- Clear cover over the right-hand part of a machine guard's top. Operators must see the tools below but not reach them.
- Datum: the guard's middle for x, the centre line of the front cross bar for y.
- It rests on two 40 mm wide bars, centred at y = 0 and 575, and on a side rail from x = 430 to 450. Other lids share the bars and begin 0.75 mm beyond their centre lines.
- M5 threads in the bars: x = 265 and 390, at y = 10 and 565.
- The next lid on the left ends at x = 216.
- Two fixed posts, 25 mm in diameter, rise through this top at x = 230, y = 58 and 540. They carry a magazine 48 mm above, which stays in place when the lid comes off.
- Room temperature may vary by 30 degrees. 30 a year.

The lid can't be lifted over the posts, so it has to slide out to the right under the magazine. I therefore cut the post openings as notches from the left edge, not as holes. They are 28 mm wide and leave 1.5 mm beside each post and about 6 mm in the notches' corners, too little for a finger.

The sheet is 5 mm polycarbonate, clear and hard to break, with its outline cut on a router. It covers x = 217.5 to 438 and y = 0.75 to 574.25. That leaves 1.5 mm to the next lid on the left, 0.75 mm to each bar's centre line, and an 8 mm lap on the side rail.

Polycarbonate grows much more than steel: over the 555 mm between screws and 30 degrees, about 0.9 mm more. The four holes are 6.6 mm for M5 screws, so the sheet can move without bowing or cracking at the holes. Corners are rounded to 4 mm, inside the notches too, where a sharp corner could start a crack.

The model, in OpenSCAD:

```openscad
// Right lid. x = 0 is the guard's middle and z = 0 the underside; the front bar's centre line, y = 0 in the brief, is at y = 290 here.

$fn = 96;
eps = 0.01;

CLEAR = 6.6;  // ISO 273 clearance hole for M6
CABINET_X = [2505, 3405];
CABINET_MID = (CABINET_X[0] + CABINET_X[1]) / 2;
GUARD_TUBE = 20;
GUARD_SPAN = CABINET_X[1] - CABINET_X[0] - 2 * GUARD_TUBE;
LID_THICK = 5;
LID_GAP = 1.5;
LID_LAP = 8;
LID_BAR_Y = [290, 865];
LID_HOLES = [265, 390];
LID_ROWS = [-10, 10];
DATUM = [3070, 412];
SHELF_POSTS = [[115, -64], [115, 418]];
SHELF_POST_D = 25;
LID_RADIUS = 4;

LID_X = GUARD_SPAN / 2 + LID_LAP;
MIDDLE_LIDS_Y = [LID_BAR_Y[0] + LID_GAP / 2, LID_BAR_Y[1] - LID_GAP / 2];
MIDDLE_ROWS = [LID_BAR_Y[0] + LID_ROWS[1], LID_BAR_Y[1] + LID_ROWS[0]];
// In x and y, from DATUM to the origin of the lids.
LID_POSTS = [for (p = SHELF_POSTS) p + [DATUM[0] - CABINET_MID, DATUM[1]]];
POST_NOTCH = SHELF_POST_D + 2 * LID_GAP;
THROAT_X = LID_POSTS[0][0] - POST_NOTCH / 2;  // it slides out to the rear between the magazine's posts

edge = THROAT_X + LID_GAP;
front = MIDDLE_LIDS_Y[0];
rear = MIDDLE_LIDS_Y[1];

// Rounds the outer corners, then the inner ones.
module round_corners(r) {
    offset(r = -r) offset(delta = r)
        offset(r = r) offset(delta = -r)
            children();
}

module outline() {
    round_corners(LID_RADIUS)
        difference() {
            translate([edge, front])
                square([LID_X - edge, rear - front]);
            for (p = LID_POSTS)
                translate([edge - 1, p[1] - POST_NOTCH / 2])
                    square([p[0] + POST_NOTCH / 2 - edge + 1, POST_NOTCH]);
        }
}

difference() {
    linear_extrude(LID_THICK)
        outline();
    for (x = LID_HOLES, y = MIDDLE_ROWS)
        translate([x, y, -eps])
            cylinder(d = CLEAR, h = LID_THICK + 2 * eps);
}
```
